The control box of a water cannon needs a removable cover that also carries the supply socket.

Datum: centre of the box.

- Box rim: 101.9 × 85.9 mm outside, 3 mm wide
- Foam gasket on the rim, as large as the lid allows, squeezed from 3 to 2 mm
- Four M4 screws at x ±45, y ±37; under each the lid rests on a 6.6 mm collar
- Supply socket at x 14, y 8: 16 mm threaded body, 21 mm flange outside, nut 19 mm across flats inside
- Loads: gasket pressure, and the tug of a 7 mm cable with an angled plug
- Rain, road salt and sun
- 1,200 a year

Nothing here needs depth: the collars set the height and the gasket does the sealing. A flat sheet is enough, and one laser program cuts the outline and all five holes without a tool.

I take 5052 aluminium, 2 mm thick. It withstands salt well under paint, and it is clamped between the socket's flange and nut, which spread the cable's tug over a 21 mm circle.

The lid measures 103 × 87 mm with 6.5 mm corners. It laps over the rim by about half a millimetre all round, so the rim stays covered even when the lid sits slightly off.

Screw holes are 4.5 mm for M4, smaller than the collars, so the lid lands on them squarely. The socket's hole is 16.2 mm, a close fit under its flange. Its place off centre makes a wrongly turned lid easy to see.

The model, in FreeCAD:

```python
"""Box lid."""

import FreeCAD as App
import Part
from FreeCAD import Vector

BOX_L = 100
BOX_W = 84
BOX_R = 5
BOX_SCREWS = [(x * (BOX_L / 2 - BOX_R), y * (BOX_W / 2 - BOX_R)) for x in (-1, 1) for y in (-1, 1)]
BOX_LID_T, LID_LAP, SOCKET_HOLE, SOCKET_AT = 2, 1.5, 16, (14, 8)

lid = Part.makeBox(
    BOX_L + 2 * LID_LAP,
    BOX_W + 2 * LID_LAP,
    BOX_LID_T,
    Vector(-BOX_L / 2 - LID_LAP, -BOX_W / 2 - LID_LAP, 0),
)
corners = [e for e in lid.Edges if abs(e.CenterOfMass.z - BOX_LID_T / 2) < 1e-6]
lid = lid.makeFillet(BOX_R + LID_LAP, corners)

holes = [Part.makeCylinder(2.25, BOX_LID_T + 2, Vector(x, y, -1)) for x, y in BOX_SCREWS]
holes.append(Part.makeCylinder(SOCKET_HOLE / 2 + 0.1, BOX_LID_T + 2, Vector(*SOCKET_AT, -1)))

result = lid.cut(holes)
Part.show(result)
```
